- Holds an electrical box and a cable clamp above the tank lid inside a grapple.
- Datum: lid's top and drum axis; y outward, x to the right as seen from outside the drum, z up.
- Lid: two M8 tapped holes at y 247, x −125 and −45 mm.
- Box: 120 wide, 76 deep, 160 high, middle at x 50, z 428. Four M6 screws, 90 × 180 mm apart. Its cable axis is at y 233, z 383.
- Clamp: 30 wide, 85 high. Two M10 screws at x −162, z 353 and 413; same cable axis, 38 mm from its back.
- Motor: radius 158 round the axis, with a flange of radius 175 at its foot.
- Filter: x −18 to 96, up to z 115. Leave 200 mm above it for its element.
- Box, clamp and cable weigh 4 kg; assume 5 g jolts.
- 12 a year.

The box hangs over a filter that has to open upward, so the support can't stand under it. I put a column 120 mm wide to one side, from x −145 to −25, 7 mm clear of the filter. It widens above z 300 into a pad for the box on one side and an arm for the clamp on the other. The pad starts at z 323, over 200 mm above the filter.

One blank of 10 mm S355 makes it all, laser cut and folded once. The foot points outward over the two lid screws. The upright's back is at y 185, 10 mm from the motor's flange, and its front at 195. Box and clamp then share the cable axis at 233.

Ten millimetres gives the M10 and M6 screws thread in the plate itself, so no nuts are needed behind it. In a 5 g jolt the 4 kg at about 400 mm and the upright's own 6.5 kg at about 310 mm bend the column's foot at about 90 MPa.

The model, in CadQuery:

```python
"""Box stand. The back of its upright lies on y = 0, 185 from the drum's axis, and its foot points outward, along -y; x and z are as in the brief."""

import math
import cadquery as cq


def polar(r, angle, centre=(0, 0)):
    return (centre[0] + r * math.cos(math.radians(angle)), centre[1] + r * math.sin(math.radians(angle)))


def slope(angle):
    return math.tan(math.radians(angle))


SIDES = (1, -1)
BACK_C, BACK_R, BACK_SLOPE = (500, -190), 540, 12  # sizes of the grapple's tines, down to POSE; they set the drum's height, which cancels out in this part
TIP_ROOT = -745
TIP_LENGTH = 185
TIP_SLOPE = 18
BACK_TURN = polar(BACK_R, -BACK_SLOPE, BACK_C)
ROOT_OUT = BACK_TURN[0] - (BACK_TURN[1] - TIP_ROOT) * slope(BACK_SLOPE)
POSE = 39
HINGE_Z = polar(ROOT_OUT - TIP_LENGTH * slope(TIP_SLOPE), POSE)[1] + polar(TIP_LENGTH - TIP_ROOT, POSE)[0]
RING_T = 20
WAIST_Z = HINGE_Z + 305
DRUM_Z = WAIST_Z + RING_T
SEAT_Z = DRUM_Z - 72
LID_T = 20
SPACER_T = 9
LID_Z = SEAT_Z + SPACER_T
DECK_Z = LID_Z + LID_T
STAND_T = 10
STAND_BEND = 15
STAND_W = 120
STAND_FOOT = 85
STAND_SCREW = (40, 62)
COLUMN_X = -85
BOX = (120, 76, 160)
BOX_X = 50
BOX_Z = DRUM_Z + 385
BOX_SCREW = (45, 90)
PLUG_Z = DRUM_Z + 340
CLEAT_X = -162
CLEAT = (85, 30, BOX[1] / 2)
CLEAT_SCREW = 30
CLEAR = {6: 6.6, 8: 9, 10: 11, 12: 13.5, 16: 17.5, 20: 22}  # clearance holes


def corners(x, y):
    return [(sx * x, sy * y) for sx in SIDES for sy in SIDES]


BOX_HOLES = [(BOX_X + x, BOX_Z - DECK_Z + z) for x, z in corners(*BOX_SCREW)]
CLEAT_HOLES = [(CLEAT_X, PLUG_Z - DECK_Z + s * CLEAT_SCREW) for s in SIDES]


def angle_section(t, bend, foot, height, width):
    """An L with its outer corner at the origin, its foot along -y, and its width centred on x = 0."""
    return (
        cq.Workplane("YZ")
        .polyline([(0, 0), (-foot, 0), (-foot, t), (-t, t), (-t, height), (0, height)])
        .close()
        .extrude(width / 2, both=True)
        .edges(cq.selectors.NearestToPointSelector((0, -t, t)))
        .fillet(bend)
        .edges(cq.selectors.NearestToPointSelector((0, 0, 0)))
        .fillet(bend + t)
    )


COLUMN = (COLUMN_X - STAND_W / 2, COLUMN_X + STAND_W / 2)


def stand_outline():
    """The upright above its bend, from the right of the column round to its left: along the stand, and up from the lid."""
    left, right = BOX_X - BOX[0] / 2, BOX_X + BOX[0] / 2
    low, top = BOX_Z - DECK_Z - BOX_SCREW[1] - 15, BOX_Z - DECK_Z + BOX_SCREW[1] + 15
    end, (arm_low, arm_top) = CLEAT_X - CLEAT[1] / 2 - 5, [PLUG_Z - DECK_Z + s * (CLEAT[0] / 2 + 5) for s in (-1, 1)]
    return [(COLUMN[1], low - left + COLUMN[1]), (left, low), (right, low), (right, top), (left, top), (COLUMN_X, arm_top), (end, arm_top), (end, arm_low),
            (COLUMN[0], arm_low + end - COLUMN[0])]


corner = STAND_BEND + STAND_T
foot = angle_section(STAND_T, STAND_BEND, STAND_FOOT, 2 * corner, STAND_W).translate((COLUMN_X, 0, 0))
upright = (
    cq.Workplane("XZ")
    .polyline([(COLUMN[1], corner), *stand_outline(), (COLUMN[0], corner)])
    .close()
    .pushPoints(BOX_HOLES)
    .circle(6 / 2)
    .pushPoints(CLEAT_HOLES)
    .circle(10 / 2)
    .extrude(STAND_T)
)
screws = (
    cq.Workplane("XY")
    .pushPoints([(COLUMN_X + s * STAND_SCREW[0], -STAND_SCREW[1]) for s in SIDES])
    .circle(CLEAR[8] / 2)
    .extrude(STAND_T)
)

result = foot.union(upright).cut(screws)
```
